The rotating core of a prosthetic wrist: it carries the hand, turns by hand in a bush, and lets the wires through. 300 are needed yearly.

Heights are measured down from the joint face with the hand.
- Hand: pilot boss Ø19.96 × 1; M3 screws on a 30 mm circle at 65, 115, 245 and 295°. Its wire hole is 8.4 mm off centre.
- Bronze bush: Ø20 bore, which closes to Ø19.97 when the bush is pressed into its seat; flange face Ø28 at 3.5 mm.
- Under the bush, a spring stack pushes with 400 N on a 20 × 1.2 circlip, whose lower face is at 24.3 mm.
- A rotary connector screws in from below, thread M16 × 1 × 4, its seat at 25.8 mm.
- A Ø2 stop pin at 16.5 mm radius and 90° reaches into a groove below the flange.
- The recess around the upper end is Ø42.6; a rubber skirt with a 39.55 mm bore fits over the edge.
- Bending: 200 N, 104 mm above the bush's face.

Everything that matters is concentric, so this is a turned part. It has to slide on bronze for years without a coating that could wear through, which speaks for stainless; 303 cuts freely.

A Ø39.5 flange, 3.5 mm thick, takes the hand's screws and rests on the bush. Below it a Ø19.94 spigot runs in the bush and ends in the circlip's groove. The bore is Ø15, but has widened to Ø17 at the spigot's root. There the bending of 200 × 104 = 21 N m falls on a section of about 360 mm³, which gives 58 MPa.

At the lower end the bore opens to M16 for the connector. That leaves 1.5 mm of wall under the circlip's groove, where the springs' 400 N cause only about 5 MPa.

At the top, a Ø20 recess centres the hand. A cone leads from it into the bore, because the wires have to move sideways to a hole that is off centre. The stop pin is pressed through the flange.

CAD program (CadQuery, mm):

```python
"""Wrist hub. z points up to the hand; the joint face lies at z = 1."""

import math
import cadquery as cq

DOWEL = 2
PLAY = 0.1
BLOCK_Z = (1, 5.7, 14.3, 16)
WRIST_PCD, WRIST_SCREW_ANGLES, PILOT = 30, (65, 115, 245, 295), 20
HUB_D, HUB_Z, SPIGOT_D, HUB_BORE, HUB_END = 39.5, -2.5, 20, 15, -24.8
CONE_END = -16
FRICTION_T = 1
STOP_R = 16.5
WAVES, WAVE_T = 10, 0.3  # nested, 400 N, twice the rated pull, on two greased bronze faces: about 1 N m
WAVE_H, SHIM_T, CLIP_T, CLIP_GROOVE = 1.4, 0.5, 1.2, 19  # DIN 988 shims, DIN 471 circlip
PLUG_D = 16
PLUG_PITCH = 1
PLUG_THREAD = 4


def polar(radius, angle):
    return radius * math.cos(math.radians(angle)), radius * math.sin(math.radians(angle))


def turned(*corners):
    """A turned piece from half its section, as (diameter, z)."""
    return (
        cq.Workplane("XZ")
        .polyline([(d / 2, z) for d, z in corners])
        .close()
        .revolve(360, (0, 0, 0), (0, 1, 0))
    )


WRIST_SCREWS = [polar(WRIST_PCD / 2, angle) for angle in WRIST_SCREW_ANGLES]
CLIP_Z = CONE_END - FRICTION_T - 2 * SHIM_T - WAVE_H - (WAVES - 1) * WAVE_T - CLIP_T
STOP_ANGLE = 90  # from x: the stop pin stands under the hand's base, which traps it


def hub_blank():
    top = BLOCK_Z[0]
    return (
        (HUB_BORE, HUB_END),
        (SPIGOT_D - 1, HUB_END),
        (SPIGOT_D - 0.06, HUB_END + 0.5),
        (SPIGOT_D - 0.06, CLIP_Z),
        (CLIP_GROOVE, CLIP_Z),
        (CLIP_GROOVE, CLIP_Z + CLIP_T + PLAY),
        (SPIGOT_D - 0.06, CLIP_Z + CLIP_T + PLAY),
        (SPIGOT_D - 0.06, HUB_Z),
        (HUB_D, HUB_Z),
        (HUB_D, top),
        (PILOT + 0.6, top),
        (PILOT, top - 0.3),
        (PILOT, top - 1.3),
        (HUB_BORE, top - 5),
    )


hub = (
    turned(*hub_blank())
    .copyWorkplane(cq.Workplane("XY", origin=(0, 0, BLOCK_Z[0])))
    .pushPoints(WRIST_SCREWS)
    .hole(3)
    .pushPoints([polar(STOP_R, STOP_ANGLE)])
    .hole(DOWEL)
    .copyWorkplane(cq.Workplane("XY", origin=(0, 0, HUB_END)))
    .circle(PLUG_D / 2)
    .cutBlind(PLUG_THREAD + 2 * PLUG_PITCH)
)

result = hub
```
